A robot vacuum rests its nose on a swivelling caster, and this piece is the caster's body. Heights are from the floor, on the swivel axis. It turns in a socket 39.8 mm across with its ceiling at 27 mm, on a 5 mm steel stem. The stem has an 8 mm collar, whose underside rests on the body at 25 mm, and reaches down to 19.8 mm.

The body holds a roller 17 mm across and 14.4 mm long on a steel pin 3 mm thick and 24 mm long, 8.5 mm up and 8.5 mm behind the swivel axis. Allow for 16 N, half the robot's weight, and for door bars 8 mm high that strike the body before the roller. Hair and grit are everywhere down there. 50,000 a year.

Whatever meets a door bar first has to ride up on it, so the underside is a smooth dome that starts 6.5 mm above the floor and rises toward its rim. Acetal slides over the edge and survives the knocks. At 38.8 mm across, the dome fills the socket but for 0.5 mm all round, which leaves little room for hair.

The shell is 1.6 mm thick and hollow from above. A pocket 15 mm wide gives the roller 0.3 mm at each end and 1 mm over its top. The stem is pressed 5.2 mm deep into a 4.9 mm hole in the middle, and its collar passes the weight straight into the body.

The axle's seats are 2.9 mm round, so they grip the 3 mm pin, and they open downward through slots only 2.2 mm wide, so it can't drop out. One side core forms both seats; the rest comes straight out of the mould.

The part in CadQuery (millimetres):

```python
"""Caster body."""

import math
import cadquery as cq

DRAFT = 1  # degrees
LONG_DRAFT = 0.6  # on deep walls and in bores
ROLLER_D = 17
ROLLER_L = 14.4
TRAIL = 8.5
CASTER_D = 38.8
CASTER_TOP = 25
CASTER_AXLE_L = 24
CASTER_SEAT, CASTER_SLOT = 2.9, 2.2  # open seats that grip the axle
STEM_D = 5
STEM_Z0 = 19.8


def caster_body_blank():
    """Its z is the height above the floor; the roller trails toward +y."""
    r, wall, roof, axle = CASTER_D / 2, 1.6, ROLLER_D + 1, ROLLER_D / 2
    cheek = ROLLER_L / 2 + 0.3

    def dome(inset):
        bottom = 6.5 + inset
        x, z = r - 0.15 - inset, 15.5 + inset / 2
        half = math.atan2(z - bottom, x)  # half the angle of the arc, which starts level
        radius = x / math.sin(2 * half)
        return (
            cq.Workplane("YZ")
            .moveTo(0, bottom)
            .threePointArc((radius * math.sin(half), bottom + radius * (1 - math.cos(half))), (x, z))
            .lineTo(r - inset, CASTER_TOP)
            .lineTo(0, CASTER_TOP)
            .close()
            .revolve(360, (0, 0, 0), (0, 1, 0))
        )

    def pocket(grow, top, angle):
        """Runs down from the top and widens on its way by the angle."""
        plane = cq.Plane((0, 25 / 2 - 0.7 - grow, top), (1, 0, 0), (0, 0, -1))
        return (
            cq.Workplane(plane)
            .sketch()
            .rect(2 * (cheek + grow), 25)
            .vertices()
            .fillet(1.5 + grow)
            .finalize()
            .extrude(15, taper=-angle)
        )

    post_r = (STEM_D + 3.6) / 2
    post_h = CASTER_TOP - 5
    post = cq.Solid.makeCone(
        post_r + post_h * math.tan(math.radians(LONG_DRAFT)), post_r, post_h, cq.Vector(0, 0, 5)
    )
    room = dome(wall).cut(pocket(wall, roof + wall, DRAFT)).cut(post)

    # cheeks for the axle
    cheeks = (
        cq.Workplane("XY", origin=(0, TRAIL, axle - 1.8))
        .sketch()
        .rect(2 * cheek + 5.6, 7.4)
        .vertices()
        .fillet(2)
        .finalize()
        .extrude(7.5, taper=-DRAFT)
    )

    # the roller's pocket stops short of the round outer wall
    rim_r = r - wall + 0.1
    rim = cq.Solid.makeCone(
        rim_r,
        rim_r + 15 * math.tan(math.radians(LONG_DRAFT)),
        15,
        cq.Vector(0, 0, roof),
        cq.Vector(0, 0, -1),
    )
    roller_pocket = pocket(0, roof, LONG_DRAFT).intersect(rim)

    # the slot widens slightly toward the floor
    r0, r1 = CASTER_SLOT / 2, CASTER_SLOT / 2 + 0.1
    lean = math.asin((r1 - r0) / (axle - 2))
    c, s = math.cos(lean), math.sin(lean)
    slot = (
        cq.Workplane("YZ")
        .moveTo(TRAIL + r0 * c, axle + r0 * s)
        .threePointArc((TRAIL, axle + r0), (TRAIL - r0 * c, axle + r0 * s))
        .lineTo(TRAIL - r1 * c, 2 + r1 * s)
        .threePointArc((TRAIL, 2 - r1), (TRAIL + r1 * c, 2 + r1 * s))
        .close()
        .extrude(CASTER_AXLE_L / 2 + 0.2, both=True)
    )

    stem_hole = (
        cq.Workplane("XY", origin=(0, 0, STEM_Z0 - 0.3))
        .circle((STEM_D - 0.1) / 2)
        .extrude(CASTER_TOP - STEM_Z0 + 0.3)
    )

    return dome(0).union(cheeks).cut(room).cut(roller_pocket).cut(slot).cut(stem_hole)


seat = (
    cq.Workplane("YZ")
    .center(TRAIL, ROLLER_D / 2)
    .circle(CASTER_SEAT / 2)
    .extrude(CASTER_D / 2, both=True)
)

result = caster_body_blank().cut(seat)
```
